Under a turning, rising table hangs a stationary water and RF joint. We need the one piece that hangs it from the lift carriage, so that it travels with the table and does not turn.

Take the table's axis as datum. The piece stands upright 99 mm from it. Above is the carriage, 15 mm thick; below is the joint's plate, 20 mm thick. Their facing surfaces are 110 mm apart, and each has one 9 mm clear hole on the piece's axis. In between, the piece passes through a fixed plate with a 34 mm round hole and slides 50 mm up and down in it without touching. The joint's bore is 68 mm long and 0.2 mm wider than the table's stem, which turns in it, so the piece must hold the joint square.

It carries 3 kg centred on the table's axis. If the joint seizes, the drive's peak of 9 N m pushes sideways on it. It works in room air. We build 20 a year.

A seized joint pushes with 9 N m / 0.099 m = 91 N. Over 110 mm that bends the post with 10 N m, and the hanging 3 kg adds 2.9 N m.

A 20 mm square bar of 6061 has a section modulus of about 1310 mm³ where it is bored for its thread, so the two together give 10 MPa. Stress does not settle the size. The room does: the bar's diagonal is 28.3 mm, which leaves 2.9 mm all round in the 34 mm hole.

The post is sawn from stock bar, so its sides need no machining. Its ends do: a saw cut 0.1 mm out of square across 20 mm tilts the joint by 0.29°, and the play in its bore allows 0.2 mm / 68 mm, or 0.17°. So the post is sawn a little long and both ends are faced to 110 mm, square to the sides within 0.02 mm, which tilts the joint by 0.11° at most. Each end is tapped M8, 25 mm deep, on the centre line. M8 × 35 bolts then reach 20 mm into the upper end and 15 mm into the lower one. The piece is tumbled to take off the burrs.

CAD program (CadQuery, mm):

```python
"""Union post.

The origin is the middle of the post's lower end, with z up; the table's axis lies 99 mm to the side.
CARRIAGE_Z and UNION_Z are heights above the floor.
"""

import cadquery as cq

CARRIAGE_Z = 728
UNION_POST_W = 20
UNION_Z = 538
UNION_H = 60
UNION_PLATE_T = 20
UNION_TOP = UNION_Z + UNION_H + UNION_PLATE_T

high = CARRIAGE_Z - UNION_TOP
post = (
    cq.Workplane("XY")
    .rect(UNION_POST_W, UNION_POST_W)
    .extrude(high)
    .cut(cq.Workplane("XY").circle(8 / 2).extrude(25))
    .cut(cq.Workplane("XY").workplane(offset=high - 25).circle(8 / 2).extrude(25))
)

result = post
```
